The front of a robot's torso needs closing, round the bracket that carries its touch screen. Heights are from the floor, depths ahead of the body's axis.

The panel lies in a shallow recess with its floor at 91.5 mm; the recess is 203 wide, rounded below, and runs from 519 up to a cover at 810. Through the recess's open middle, flanges at 78 offer 3.3 mm holes at ±72, at heights 540 and 788. The bracket comes forward 128 wide, from 710 to 770 high. The screen's back is a plane that passes 226 ahead at 704 high and 130 ahead at 779.

A camera pod under 100 g hangs from this part on a 10 mm threaded neck, 170 ahead. A floor sensor 195 ahead needs a 10 mm view downward. Screen loads must stay out of the panel. Quantity: 1,000 a year.

One moulding can be both the chest's face and the box round the bracket, so no seam runs between them. I use black ABS, 2.5 thick.

The box is about 142 wide and 75 high. It leaves at least 2.4 all round the bracket. Its walls taper by 1.1° toward the front, so the whole part draws forward. The front end is cut parallel to the screen's back and stops 0.6 short of it, which keeps a visitor's push out of the panel.

In the box's floor are a 10.3 hole for the pod's neck and a 10 window for the sensor. They lie across the draw, so the mould has one slide for both. Four bosses reach back from the panel to the flanges at 78 and take thread-forming screws from behind; the face stays clean. The edge has 0.4 of play in its recess.

The part in CadQuery (millimetres):

```python
"""Chest panel."""

import math
import cadquery as cq

ALU = 2.28  # sheet of the flanges that the panel is screwed to
THIN = 2.5  # small mouldings
SEAM = 0.4  # gap between two shells
PILOT = {2.2: 1.75, 2.9: 2.3}  # holes for thread-forming screws
SPINE_TOP = 800
CHEST_RIB_Z = 552
RIB_FRONT = -78
RIB_HOLE = 14
RIB_SCREW_Z = (CHEST_RIB_Z + ALU - RIB_HOLE, SPINE_TOP + ALU - RIB_HOLE)
PANEL_SCREW_X = 72
YOKE_Z = 810
CHEST_RECESS, CHEST_Y = (101.5, 519, 52, 0.92), -91.5  # the floor on which the panel lies
SNOUT_W, SNOUT_Z, SNOUT_DRAFT = 142, (704, 779), 1.1  # hides the screen bracket
SCREEN_AT = (0, -198.5, 768.5)
SCREEN_LEAN = 52
BULGE_Z = -34
POD_AT = (0, -170, 637.5)
STALK_NECK = 10
RANGER_Y = -195
RANGER_WINDOW = 10


def tan(degrees):
    return math.tan(math.radians(degrees))


def chest_wire(sizes, grow, y):
    """An outline with straight sides that is rounded over foot below; a fullness of 0.55 is an ellipse, 1.2 is nearly square."""
    half, low, foot, full = sizes
    a, drop, z = half + grow, foot + grow, low + foot
    bulge = min((1 + full) / 2, 1)
    curve = [
        (0, z - drop),
        (a * 0.75 * full, z - drop),
        (a * bulge, z - drop * bulge),
        (a, z - drop * 0.75 * full),
        (a, z),
    ]
    return (
        cq.Workplane("XZ", origin=(0, y, 0))
        .bezier(curve)
        .lineTo(a, YOKE_Z + 10)
        .lineTo(-a, YOKE_Z + 10)
        .lineTo(-a, z)
        .bezier([(-px, pz) for px, pz in reversed(curve)])
        .close()
        .val()
    )


PANEL_SCREWS = [(x, z) for x in (-PANEL_SCREW_X, PANEL_SCREW_X) for z in RIB_SCREW_Z]
SNOUT_FLOOR = SNOUT_Z[0]


def pegs(y, d, length, draft):
    """Drafted pins at the panel screws that are d across at y and widen to the front."""
    peg = cq.Solid.makeCone(d / 2, d / 2 + length * tan(draft), length)
    return (
        cq.Workplane("XZ", origin=(0, y, 0))
        .pushPoints(PANEL_SCREWS)
        .eachpoint(lambda loc: peg.moved(loc), True)
    )


def snout(wall=0, y0=CHEST_Y - 1, y1=-232):
    """The box round the screen bracket; inside it narrows to the front like the outside."""
    low, high = SNOUT_Z

    def section(y):
        grow = 2 * ((y - POD_AT[1]) * tan(SNOUT_DRAFT) - wall)
        return cq.Sketch().rect(SNOUT_W + grow, high - low + grow).vertices().fillet(7 - wall).reset()

    return (
        cq.Workplane("XZ", origin=(0, y0, (low + high) / 2))
        .placeSketch(section(y0), section(y1).moved(cq.Location(cq.Vector(0, 0, y0 - y1))))
        .loft(ruled=True)
    )


# everything in front of the screen's bulge
above_snout = (
    cq.Workplane(cq.Plane(cq.Location(SCREEN_AT, (90 - SCREEN_LEAN, 0, 0))))
    .workplane(offset=BULGE_Z - 0.6)
    .rect(400, 400)
    .extrude(150)
)

plate = cq.Workplane(
    obj=cq.Solid.makeLoft(
        [chest_wire(CHEST_RECESS, -0.4, CHEST_Y), chest_wire(CHEST_RECESS, -0.5, CHEST_Y - THIN)], True
    )
)
above_plate = cq.Workplane("XY", origin=(0, CHEST_Y, YOKE_Z - SEAM)).rect(300, 20).extrude(30)

snout_holes = (
    cq.Workplane("XY", origin=(0, 0, SNOUT_FLOOR - 2))
    .moveTo(0, POD_AT[1])
    .circle((STALK_NECK + 0.3) / 2)
    .moveTo(0, RANGER_Y)
    .circle(RANGER_WINDOW / 2)
    .extrude(7)
)

# bosses for thread-forming screws, and their pilot holes
depth = RIB_FRONT - CHEST_Y
bosses = pegs(RIB_FRONT, 2 * 2.9 + 0.8, depth + 1, 0.7)
pilots = pegs(RIB_FRONT + 1, PILOT[2.9] + 0.12, depth + 1, -0.6)

result = (
    snout()
    .cut(above_snout)
    .union(plate.cut(above_plate))
    .union(bosses)
    .cut(pilots)
    .cut(snout(THIN, CHEST_Y + 1))
    .cut(snout_holes)
)
```
